- The fixed lower tube of a height-adjustable walking cane; it joins the four-footed base to the sliding stem.
- Datum: floor at z = 0, post upright.
- Stem: 18 mm tube that slides inside. Its 6 mm spring button comes out at one side and must lock at nine heights, z = 323 to 523 mm in steps of 25.
- The stem's lower end is 166 mm below its button, and a 12 mm deep plug closes the post's foot.
- Two bent leg tubes are welded against it near z = 232, and four braces at z = 158.
- A glued collar covers its top and guides the stem.
- 500 N downward, half the weight of a heavy user.
- Indoor and outdoor use; 120 a year.

This is a piece of stock tube: 22 mm with a 1.5 mm wall, in 6061, which welds well. Its 19 mm bore leaves the 18 mm stem room to slide.

At the lowest setting the stem's end comes down to z = 157. The post therefore starts at 140, where its plug reaches up to 152. It ends at 590, so at the highest setting 230 mm of stem is still inside and the cane does not wobble much.

The nine holes are 6.2 mm and go through one wall only, as the button comes out at one side. Under 500 N it bears on 6 × 1.5 mm, which is 56 MPa. Welding softens this alloy, but the lowest hole lies about 80 mm above the leg's weld.

The tube is sawn, drilled in a jig, and anodised after welding.

The part in build123d (millimetres):

```python
"""Cane post."""

import math
from functools import cache
from build123d import *

TUBE_WALL = 1.5
POST_D = 22
POST_Z = (140, 590)
CANE_HOLES = range(323, 524, 25)
CANE_PIN_D = 6


def chamfered(profile):
    """(diameter, z) corners as (radius, z) points; a third number breaks that corner."""
    points = [Vector(c[0] / 2, c[1]) for c in profile]
    out = []
    for k, (corner, here) in enumerate(zip(profile, points)):
        near = (points[k - 1], points[(k + 1) % len(points)])
        out += [here + (other - here).normalized() * corner[2] for other in near] if len(corner) > 2 else [here]
    return [(p.X, p.Y) for p in out]


def turned(profile, mode=Mode.ADD):
    """Revolves (diameter, z) corners about Z."""
    with BuildSketch(Plane.XZ) as half:
        Polygon(*chamfered(profile), align=None)
    revolve(half.sketch, Axis.Z, mode=mode)


def sleeve(outer, inner, z0, z1, mode=Mode.ADD):
    turned([(inner, z0), (outer, z0), (outer, z1), (inner, z1)], mode)


def bores(places, steps, mode=Mode.SUBTRACT):
    """A round feature at each place, from (diameter, depth) corners."""
    with BuildPart() as tool:
        turned([(0, -steps[0][1]), *[(d, -depth) for d, depth in steps], *([(0, -steps[-1][1])] if steps[-1][0] else [])])
    with Locations(*places):
        add(tool.part, mode=mode)


def point(d):
    """Length of a 118 degree drill point."""
    return d / 2 / math.tan(math.radians(59))


def holes(places, d, depth, blind=False, lead=0):
    mouth = [(d + 2 * lead, 0), (d, lead)] if lead else [(d, 0)]
    bores(places, [*mouth, (d, depth), *([(0, depth + point(d))] if blind else [])])


def across(zs, d):
    """Places for holes through a cane tube, along Y."""
    return [Pos(0, -d / 2, z) * Rot(90, 0, 0) for z in zs]


@cache
def make_cane_post():
    with BuildPart() as post:
        sleeve(POST_D, POST_D - 2 * TUBE_WALL, *POST_Z)
        holes(across(CANE_HOLES, POST_D), CANE_PIN_D + 0.2, POST_D / 2)
    return post.part


result = make_cane_post()
```
